This is the wiped top surface of a robot cell's work deck, resting on an 8 mm aluminium plate that carries the loads; it meets spilt salt solutions and 70% ethanol, and one is needed for each of 40 cells a year. The covers around it enclose 2,047 x 1,227 mm with inside corners of 23.5 mm radius. From the cell's front left outer corner, across then back, it receives an 80 mm tip chute at 930, 360 and 20 mm rope sleeves at 108.7 and 1,551.3, 1,130, all joined liquid-tight, six 30 mm tube wells from 1,204, 120 at 59 mm pitch, a 30 mm drain spigot at 139, 930, cable grommets made for 1.5 mm sheet, and an O-ring 60 x 2 round a 50 mm cable port at 1,690, 850, pressed by a flat track foot, while the plate's pins, glands and station screws pass through. A kerb 6 mm high, bedded on the skin in sealing adhesive, keeps spills away from the skin's edges and the cable grommets.

The plate below gives the strength, so the skin only has to resist liquids and seal. It is 1.5 mm 316 stainless, which stands chlorides and ethanol without a coating, laser cut flat in one piece and bonded to the plate.

The thickness does two more jobs. It fits the grommets' grooves, and at the cable port it forms the O-ring's seat: a 65 mm hole leaves the 2 mm ring 1.5 mm of height under the track, a squeeze of a quarter.

- **Outline:** 2,046 x 1,226 mm with 23 mm corners, 0.5 mm clear of the covers all round.
- **Welded tubes:** holes of 80.2 and 20.2 mm, because a tight TIG weld in thin sheet needs a close gap.
- **Wells and drain:** 30.7 mm, for spigots bedded in sealant.
- **Screws, pins and glands:** holes about 1 mm over size, so that the plate alone locates the stations. Left open, the gap of 0.5 mm round each of the six rack pins would let spills reach the aluminium, so it is filled flush with the kerb's sealing adhesive once the pins are pressed in.

There are no holes over the screws that hold the plate to the frame. The skin covers them, so their heads leave no recesses to collect liquid.

CAD program (build123d, mm):

```python
"""Deck skin. The origin is on the floor, under the cell's front left outer corner; the skin's top is at z = 900."""

from math import asin, degrees
from build123d import *

RUBBER_GROMMET_HOLE = 20  # hole in the panel
BALL_BEARING_SLIDE_DEEP = 12.7  # thickness, from cabinet to drawer
BALL_BEARING_SLIDE_T = 1.2  # steel thickness
BALL_BEARING_SLIDE_CX = [37, 293, 549]  # screw holes of the cabinet rail, back from the front end
BALL_BEARING_SLIDE_DX = [35, 300, 565]  # screw holes of the drawer rail, back from the front end
PLANETARY_GEAR_MOTOR_PCD = 28  # bolt circle
W, D, H = 2050, 1230, 1630
T = 1.5  # covers and doors, bent at an inside radius of one thickness
CORNER, CORNER_R = 95, 25  # the side covers wrap this far round the front
Z_DECK, SKIN, PLATE = 900, 1.5, 8  # stainless skin on an aluminium plate
Z_PLATE = Z_DECK - SKIN - PLATE
MULLION = 96
BAY = (W - 2 * CORNER - 2 * MULLION) / 3
BAYS = [CORNER + BAY / 2 + i * (BAY + MULLION) for i in range(3)]
MULLIONS = [x + (BAY + MULLION) / 2 for x in BAYS[:2]]
TUBE = 40
BEAM = 80
INSET = 30
HALF = TUBE / 2
CASTOR_H, BOSS_H, PAIR = 60, 12, 36
Z_FRAME = CASTOR_H + BOSS_H
Z_FLOOR, Z_BEAM = Z_FRAME + TUBE, Z_PLATE - BEAM
Z_SKIRT, Z_BAND = Z_FRAME - T, Z_BEAM - T
Y_FRONT, Y_REAR = INSET + HALF, D - T - HALF
LEGS = [INSET + HALF, *[x + s * PAIR for x in MULLIONS for s in (-1, 1)], W - INSET - HALF]
CROSS_BEAMS = [LEGS[0], W / 2 - 560, W / 2, W / 2 + 560, LEGS[-1]]
LEG_HOLES = [200, 720]
FLOOR_T = 2
Z_SHELF = Z_FLOOR + FLOOR_T
Z_ROOF = H - 2 * T
Z_RAIL = Z_ROOF - TUBE
OPENING = (CORNER, 1565)
X_MID = sum(OPENING) / 2
POSTS = [OPENING[0] - HALF, OPENING[1] + HALF, W - CORNER + HALF]
REAR_POSTS = [POSTS[0], X_MID, POSTS[2]]
Y_POST, Y_HEAD = 64, 84
Y_CONSOLE = Y_POST + BEAM / 2
Z_SILL = 1030
FILTER = 875
FILTER_Y = 625
FILTER_FRAME = FILTER + TUBE + 10
FILTER_RAILS = [(W - FILTER_FRAME) / 2, (W + FILTER_FRAME) / 2]
LUG = (30, 30, 4)
LIFT = 520
BUMPER_T = 2
Z_LIFT = Z_DECK + BUMPER_T + LIFT
SLIDE_DEEP, SLIDE_T = BALL_BEARING_SLIDE_DEEP, BALL_BEARING_SLIDE_T
Y_SLIDE = 43
Z_SLIDE = 1575
STILE_T = 2
STILE_END = 6
EAR_H = 50
Z_STILE = Z_LIFT + STILE_END
CABLE_XS = [OPENING[0] + SLIDE_DEEP + STILE_T / 2, OPENING[1] - SLIDE_DEEP - STILE_T / 2]
PITCH_R = 20
Y_FORK = 73
Z_FORK = Z_STILE + EAR_H - 8
FORK_W = 10
Y_AXLE = 1110
BLOCK_H = 19
BLOCK_HOLES = 56
Z_AXLE = Z_RAIL - BLOCK_H
Y_WEIGHT = Y_AXLE + PITCH_R
SLEEVE_D = 20
GUIDE_LUG_R = 70
GUIDE_LUG_T = 3
X_MOTOR, BRACKET_T = 1650, 3
HOOD_YS = (130, 1120)
Y_LAMP, LAMP_HOLES = FILTER_Y - FILTER_FRAME / 2, 640
Z_PORTS = 967
X_COVER = 1621
X_SERVICE = 1751
COVER = (74, 72, 15)
COVER_HOLES = 60
SERVICE_HOLES = 24
BOARD, BOARD_HOLES, STANDOFF_H = (260, 110, 1.6), (125, 100, 3, 2), 12
VIAL_RACK, VIAL_RACK_AT = (484, 410, 48), (428, 425)
VIAL_GRID = (43, 45, 10, 9)
TUBE_RACK = (368, 80, 80)
TUBE_RACK_AT = (868, 260)
DARK_RACK = (200, 100, 108)
DARK_RACK_AT = (892, 470)
PIN_DS = (6, 8)
PIN_INSET = 12
VIAL_PIN_Y = 3.5 * VIAL_GRID[1]
WELLS = [Pos(1204 + 59 * i, 120, Z_DECK) for i in range(6)]
WELL_D = 30
NEST_FLOOR = 10
NEST_HOLES = 60
NESTS = [Pos(380 + 142 * i, 700, Z_DECK) for i in range(3)]
CHUTE_D = 80
CHUTE_AT = (930, 360)
Y_COLUMN = 1030
COLUMN_T = 5
NOZZLE_AT = (139, 930, 1050)
NOZZLE_HOLES = 26
NOZZLE_ARM_T = 6
X_NOZZLE_AXIS = 188
SLIDER_HOLES = (-47, -32)
PIPETTE_AT = (252, 975, 1097)  # the end of its tip cone, parked; the arm takes it to tips, vessels and chute
Z_SOCKETS = (1160, 1230, 1347)  # behind the column: into the nozzle axis, out of it, and into the charger
CLAMP_AT, CLAMP_H, CLAMP_T = (1830, 500), 100, 6  # body clamp for uncapping
TRACK_W = 140
CARRIAGE_H = 42
TRACK_FOOT = 4
WASHER_T = 1.6
ARM_X, ARM_Y = 966, 850
PEDESTAL_H = 58
PEDESTAL_FLANGE = 8
PEDESTAL_PCD = 86
UPPER_ARM, FOREARM, SHOULDER_TILT, ELBOW_BEND, WRIST_TURN = 350, 310, 18, 89, 34
TOOL_PCD = 50  # ISO 9409-1-50-4-M6
JAW_Z = 80
JAW_X = 15
JAW_HOLES = (13, 24)
FINGER_FOOT = 8
Y_BACKPLATE = Y_REAR - HALF - FLOOR_T
SUPPLY_AT = (1750, 330)
CONTROLLER_AT = (1795, 580)
GUARD_XS = (1625, W - 4)
Y_GUARD = 1050
PUMP_AT = (580, 460)
GLAND_D = 12
GROMMETS = {"bus": (1690, 87), "network": (1725, 87), "supply": (1880, 87), "guard": (1925, 87)}  # in the console, outside the kerb
GLANDS = {"clamp": Pos(1900, 640, Z_DECK), "nozzle": Pos(248, 1110, Z_DECK), "dosing line": Pos(200, 1125, Z_DECK)}
UP, DOWN, LEFT, RIGHT, FRONT, BACK = (0, 0, 1), (0, 0, -1), (-1, 0, 0), (1, 0, 0), (0, -1, 0), (0, 1, 0)
CUT = Mode.SUBTRACT


def seats(xs, ys, zs, way):
    """A grid of places whose z axes point one way."""
    return [Plane((x, y, z), z_dir=way).location for x in xs for y in ys for z in zs]


def circle_of(place, pcd, start=45):
    return [place * Rot(Z=start + 90 * i) * Pos(pcd / 2, 0) for i in range(4)]


def about(middle, span):
    return [middle - span / 2, middle + span / 2]


def on_front(x, z, y=0):
    return Pos(x, y, z) * Rot(X=90)


def on_side(y, z, x=W):
    return Plane((x, y, z), BACK, RIGHT).location


FLIP = Rot(X=180)
JAMBS = [(OPENING[0], RIGHT), (OPENING[1], LEFT)]
SLIDES = [Plane((x, Y_SLIDE, Z_SLIDE), UP, way).location for x, way in JAMBS]
FORKS = [Pos(x, Y_FORK, Z_FORK) * Rot(Z=180 * i) for i, x in enumerate(CABLE_XS)]
FORK_PIN = on_side(0, 0, FORK_W / 2)
BLOCK_XS = POSTS[:2] + FILTER_RAILS[:1]
ROPE_PORTS = seats(CABLE_XS, [Y_WEIGHT], [Z_DECK], UP)
GUIDE_LUGS = [Pos(x, Y_WEIGHT, Z_SHELF + GUIDE_LUG_T) for x in CABLE_XS]
GUIDE_LUGS += [Pos(x, Y_WEIGHT, Z_BEAM - GUIDE_LUG_T) * Rot(Z=degrees(asin((beam - x) / GUIDE_LUG_R))) * Rot(Y=180) for x, beam in zip(CABLE_XS, CROSS_BEAMS[::3])]
MOTOR = on_side(Y_AXLE, Z_AXLE, X_MOTOR) * FLIP
BOARD_AT = Plane((1780, T + STANDOFF_H, 1400), LEFT, BACK).location
STANDOFFS = [BOARD_AT * hole for hole in GridLocations(*BOARD_HOLES)]
VIAL_PINS, TUBE_PINS, DARK_PINS = ([(x, y) for x in about(0, size[0] - 2 * PIN_INSET)] for size, y in ((VIAL_RACK, VIAL_PIN_Y), (TUBE_RACK, 0), (DARK_RACK, 0)))
RACK_PINS = [[Pos(*at, Z_DECK) * Pos(*pins[i]) for at, pins in ((VIAL_RACK_AT, VIAL_PINS), (TUBE_RACK_AT, TUBE_PINS), (DARK_RACK_AT, DARK_PINS))] for i in (0, 1)]
NOZZLE_AXIS = Pos(X_NOZZLE_AXIS, Y_COLUMN, NOZZLE_AT[2] + NOZZLE_ARM_T)
STAND = Pos(*NOZZLE_AT[:2], Z_DECK)
CARRIAGE = Pos(ARM_X, ARM_Y, Z_DECK)
PEDESTAL = CARRIAGE * Pos(Z=CARRIAGE_H)
ARM_BASE = PEDESTAL * Pos(Z=PEDESTAL_H)
TURRET = ARM_BASE * Pos(Z=24)
SHOULDER = TURRET * Pos(Z=76) * Rot(Y=-SHOULDER_TILT)
ELBOW = SHOULDER * Pos(Z=UPPER_ARM) * Rot(Y=-ELBOW_BEND)
WRIST = ELBOW * Pos(Z=FOREARM) * Rot(Y=SHOULDER_TILT + ELBOW_BEND)
HAND_OFFSET = Pos(-56, 58, -80)
HAND = WRIST * HAND_OFFSET * Rot(Z=WRIST_TURN)
TOOL_OFFSET = on_front(0, -34, -50)
TOOL = HAND * TOOL_OFFSET
GRIPPERS = [TOOL, Plane((*CLAMP_AT, Z_DECK + CLAMP_H), FRONT, LEFT).location]
JAWS = [place * Rot(Z=turn) * Pos(JAW_X, 0, JAW_Z) for place in GRIPPERS for turn in (0, 180)]
SIDE_YS = [150, 590, 1030]
SCREWS = {
    "Floor screw": ("ISO7380 M4x10", seats([LEGS[i] for i in (0, 1, 4, 5)], [120, 1070], [Z_SHELF], UP)),
    "Backplate screw": ("ISO7380 M4x10", seats(LEGS[4:], [Y_BACKPLATE], LEG_HOLES, FRONT)),
    "Supply screw": ("ISO7380 M4x6", seats(about(SUPPLY_AT[0], 150), [Y_REAR - HALF], about(SUPPLY_AT[1], 50), BACK)),
    "Controller screw": ("ISO7380 M4x10", seats(about(CONTROLLER_AT[0], 260), [Y_REAR - HALF], about(CONTROLLER_AT[1], 160), BACK)),
    "Pump screw": ("ISO7380 M4x6", seats(about(PUMP_AT[0], 85), about(PUMP_AT[1] + 70, 100), [Z_SHELF + 2], UP)),
    "Deck screw": ("ISO10642 M4x16", seats(CROSS_BEAMS, [110, 630, 1140], [Z_DECK - SKIN], UP)),
    "Lug screw": ("ISO4762 M6x12", seats(POSTS, [Y_CONSOLE + 18], [Z_DECK + LUG[2]], UP) + seats(REAR_POSTS, [Y_REAR - HALF - 18], [Z_DECK + LUG[2]], UP)),
    "Track screw": ("ISO4762 M6x14", seats([390, 830, 1270, 1710], about(ARM_Y, TRACK_W - 16), [Z_DECK + TRACK_FOOT + WASHER_T], UP)),
    "Pedestal screw": ("ISO4017 M5x16", circle_of(PEDESTAL * Pos(Z=PEDESTAL_FLANGE), PEDESTAL_PCD)),
    "Arm screw": ("ISO4017 M5x16", circle_of(ARM_BASE * Pos(Z=-PEDESTAL_FLANGE) * FLIP, PEDESTAL_PCD, 0)),
    "Gripper screw": ("ISO4762 M6x16", [seat for place in GRIPPERS for seat in circle_of(place * Pos(Z=10), TOOL_PCD)]),
    "Finger screw": ("ISO4762 M4x16", [jaw * Pos(x, 0, FINGER_FOOT) for jaw in JAWS for x in JAW_HOLES]),
    "Clamp screw": ("ISO4762 M6x14", seats([CLAMP_AT[0] + 40], about(CLAMP_AT[1], 50), [Z_DECK + CLAMP_T], UP)),
    "Nest screw": ("ISO10642 M5x20", [nest * Pos(0, y, NEST_FLOOR) for nest in NESTS for y in about(0, NEST_HOLES)]),
    "Column screw": ("ISO7380 M5x12", seats([118, 148], [Y_COLUMN + 28], [Z_DECK + COLUMN_T], UP)),
    "Sill screw": ("ISO7380 M4x10", seats([CORNER + COLUMN_T], [Y_COLUMN + 28], [Z_SILL], RIGHT)),
    "Guard screw": ("ISO7380 M4x6", seats([1680, 1930], [Y_GUARD - 11], [Z_SHELF + T], UP) + seats([GUARD_XS[0] - 11], [Y_BACKPLATE - T], [330, 410], FRONT)),
    "Guide screw": ("ISO7380 M4x10", [lug * Pos(Y=-GUIDE_LUG_R) for lug in GUIDE_LUGS]),
    "Fork screw": ("ISO7380 M5x10", [fork * FORK_PIN for fork in FORKS]),
    "Charger screw": ("ISO7380 M4x12", seats([PIPETTE_AT[0]], [Y_COLUMN + COLUMN_T], about(Z_SOCKETS[2], 80), BACK)),
    "Axis screw": ("ISO7380 M4x12", seats([X_NOZZLE_AXIS], [Y_COLUMN + COLUMN_T], [1100, 1290], BACK)),
    "Slider screw": ("ISO4762 M4x16", [NOZZLE_AXIS * Pos(Y=y, Z=-NOZZLE_ARM_T) * FLIP for y in SLIDER_HOLES]),
    "Nozzle screw": ("ISO4762 M4x16", seats(about(NOZZLE_AT[0], NOZZLE_HOLES), [NOZZLE_AT[1]], [NOZZLE_AT[2] + NOZZLE_ARM_T], UP)),
    "Bearing screw": ("ISO4762 M6x16", seats(BLOCK_XS, about(Y_AXLE, BLOCK_HOLES), [Z_RAIL - 6], DOWN)),
    "Motor screw": ("ISO4762 M3x8", circle_of(MOTOR * Pos(Z=BRACKET_T), PLANETARY_GEAR_MOTOR_PCD)),
    "Bracket screw": ("ISO7380 M4x10", seats([X_MOTOR + 20, X_MOTOR + 45], [Y_REAR - HALF - BRACKET_T], [Z_RAIL + HALF], FRONT)),
    "Slide screw": ("wafer M4x6", [slide * Pos(-s, 0, SLIDE_T) for slide in SLIDES for s in BALL_BEARING_SLIDE_CX]),
    "Stile screw": ("wafer M4x6", [slide * Pos(LIFT - s, 0, SLIDE_DEEP - SLIDE_T) * FLIP for slide in SLIDES for s in BALL_BEARING_SLIDE_DX[:2]]),
    "Lamp screw": ("ISO7380 M4x10", seats(about(W / 2, LAMP_HOLES), [Y_LAMP], [Z_RAIL - 2], DOWN)),
    "Filter screw": ("ISO7380 M4x12", seats(FILTER_RAILS, about(FILTER_Y, 700), [Z_ROOF + T + 4], UP)),
    "Hood screw": ("ISO7380 M4x10", seats(FILTER_RAILS, [HOOD_YS[0] - 14, HOOD_YS[1] + 14], [H], UP)),
    "Fascia screw": ("ISO7380 M4x10", seats([X_MID - 600, X_MID, X_MID + 600], [Y_HEAD], [H], UP)),
    "Panel screw": ("ISO7380 M4x10", seats([1650, 1930], [Y_HEAD], [H], UP) + seats([1650, 1930], [Y_FRONT], [Z_DECK + T], UP)),
    "Board screw": ("ISO7045 M3x6", [place * Pos(Z=BOARD[2]) for place in STANDOFFS]),
    "Cover screw": ("ISO7045 M3x16", seats(about(X_COVER, COVER_HOLES), [3 - COVER[2]], [Z_PORTS], FRONT)),
    "Socket screw": ("ISO7045 M3x6", seats(about(X_SERVICE, SERVICE_HOLES), [0], [Z_PORTS], FRONT)),
    "Console screw": ("ISO7380 M4x10", seats(POSTS[1:], [Y_CONSOLE + T], [1000, 1500], BACK)),
    "Band screw": ("ISO7380 M4x10", seats([x for bay in BAYS for x in about(bay, 400)], [Y_FRONT], [Z_BAND], DOWN)),
    "Skirt screw": ("ISO7380 M4x10", seats([LEGS[0], LEGS[-1]], SIDE_YS, [Z_SKIRT, Z_BAND - T], DOWN)),
    "Side screw": ("ISO7380 M4x10", seats([POSTS[0], POSTS[2]], SIDE_YS, [H], UP) + seats([17, W - 17], SIDE_YS, [Z_DECK + T], UP)),
    "Rear panel screw": ("ISO7380 M4x10", seats([LEGS[i] for i in (0, 1, 4, 5)], [D], LEG_HOLES, BACK)),
    "Rear band screw": ("ISO7380 M4x10", seats(CROSS_BEAMS, [D], [Z_BEAM + BEAM / 2], BACK)),
    "Rear wall screw": ("ISO7380 M4x10", seats(REAR_POSTS, [D], [950, 1260, 1560], BACK)),
}
AT = {name.removesuffix(" screw"): places for name, (_, places) in SCREWS.items()}


def slab(size, z0, z1, r=0, at=Pos(), mode=Mode.ADD):
    with BuildSketch(Plane(at).offset(z0)) as outline:
        RectangleRounded(*size[:2], r) if r else Rectangle(*size[:2])
    extrude(outline.sketch, z1 - z0, mode=mode)


def drill(places, d, depth=18):
    with Locations(*places):
        Cylinder(d / 2, depth, align=(Align.CENTER, Align.CENTER, Align.MAX), mode=CUT)


DECK_M4 = AT["Panel"] + AT["Side"]
DECK_M5 = AT["Nest"] + AT["Column"]
DECK_M6 = AT["Lug"] + AT["Track"] + AT["Clamp"]
TRACK_PORT = (1690, ARM_Y)
z0 = Z_DECK - SKIN
z1 = Z_DECK
play = 1
lips = 0
port = 65

with BuildPart() as layer:
    slab((W - 4, D - 4), z0, z1, CORNER_R - 2, Pos(W / 2, D / 2))
    drill([Pos(*CHUTE_AT, Z_DECK)], CHUTE_D + 0.2 + lips)
    drill(ROPE_PORTS, SLEEVE_D + 0.2 + lips)
    drill(WELLS + [STAND], WELL_D + 0.7)
    drill([Pos(*at, Z_DECK) for at in GROMMETS.values()], RUBBER_GROMMET_HOLE + lips)
    drill(GLANDS.values(), GLAND_D + play)
    drill([Pos(*TRACK_PORT, Z_DECK)], port)
    drill(DECK_M4, 4 + play)
    drill(DECK_M5, 5 + play, 20)
    drill(DECK_M6, 6 + play)
    for places, d in zip(RACK_PINS, PIN_DS):
        drill(places, d - 0.02 + play)  # the gap round each pin is filled flush with sealing adhesive

result = layer.part
```
